Four uprights on a float set how deep a paddy robot's body hangs, so 2,000 are needed a year. Measured from the top of its foot, each stands, TIG welded, in a 16.2 mm hole in a 3 mm plate whose underside is at −6.7 mm, and carries a sleeve 30 mm long with a 16.6 mm bore, which a 3.2 mm spring clip, pushed in across the robot, locks in steps of 10 mm over a travel of 120 mm, starting with the sleeve on the foot. The grower lowers the body by hand, so the post must find the sleeve's 21.5 mm mouth from 4 mm aside; each sleeve brings up to 90 N downward and 30 N along the robot, in mud and sun.

A 16 mm tube with a 2 mm wall fits the bores and is light; in 6061-T6 it is sawn, turned at the tip, drilled, and powder coated once it is welded.

Thirteen cross holes of 3.7 mm, from 15 to 135 mm up, give the twelve steps. The post ends at 150 mm, level with the sleeve's top at the highest step. The last 4 mm taper to 13.5 mm: (21.5 − 13.5) / 2 = 4 mm, just the misalignment allowed. A plain end would manage only 2.75 mm.

The holes run across the robot, so for the push along it they lie where the tube is hardly stressed. With the sleeve at the top, 30 N bends the post at its foot with about 4,200 N mm, or 4,200 / 275 = 15 MPa. The clip presses on the wall with 90 / (2 x 2 x 3.2) = 7 MPa. Both are low, even beside the weld, where 6061-T6 yields at about 100 MPa.

The model, in CadQuery:

```python
"""Post."""

import cadquery as cq

HEIGHT_STEP = 10
HEIGHT_HOLES = 13
FOOT_T = 1.5
FOOT_GAP = 6
LINER_T = 0.8
POST_D, POST_WALL, POST_H, POST_HOLE = 16, 2, 150, 3.7
POST_TIP_D, POST_TIP_L = 13.5, 4
POST_SINK = FOOT_T + FOOT_GAP - LINER_T
TEE_H = 30

POST_HOLES_Z = [TEE_H / 2 + k * HEIGHT_STEP for k in range(HEIGHT_HOLES)]

post = (
    cq.Workplane("XZ")
    .polyline([
        (POST_D / 2 - POST_WALL, -POST_SINK),
        (POST_D / 2, -POST_SINK),
        (POST_D / 2, POST_H - POST_TIP_L),
        (POST_TIP_D / 2, POST_H),  # lead-in for the sleeve
        (POST_D / 2 - POST_WALL, POST_H),
    ])
    .close()
    .revolve(360, (0, 0), (0, 1))
)

holes = (
    cq.Workplane("YZ")
    .pushPoints([(0, z) for z in POST_HOLES_Z])
    .circle(POST_HOLE / 2)
    .extrude(POST_D, both=True)
)

result = post.cut(holes)
```
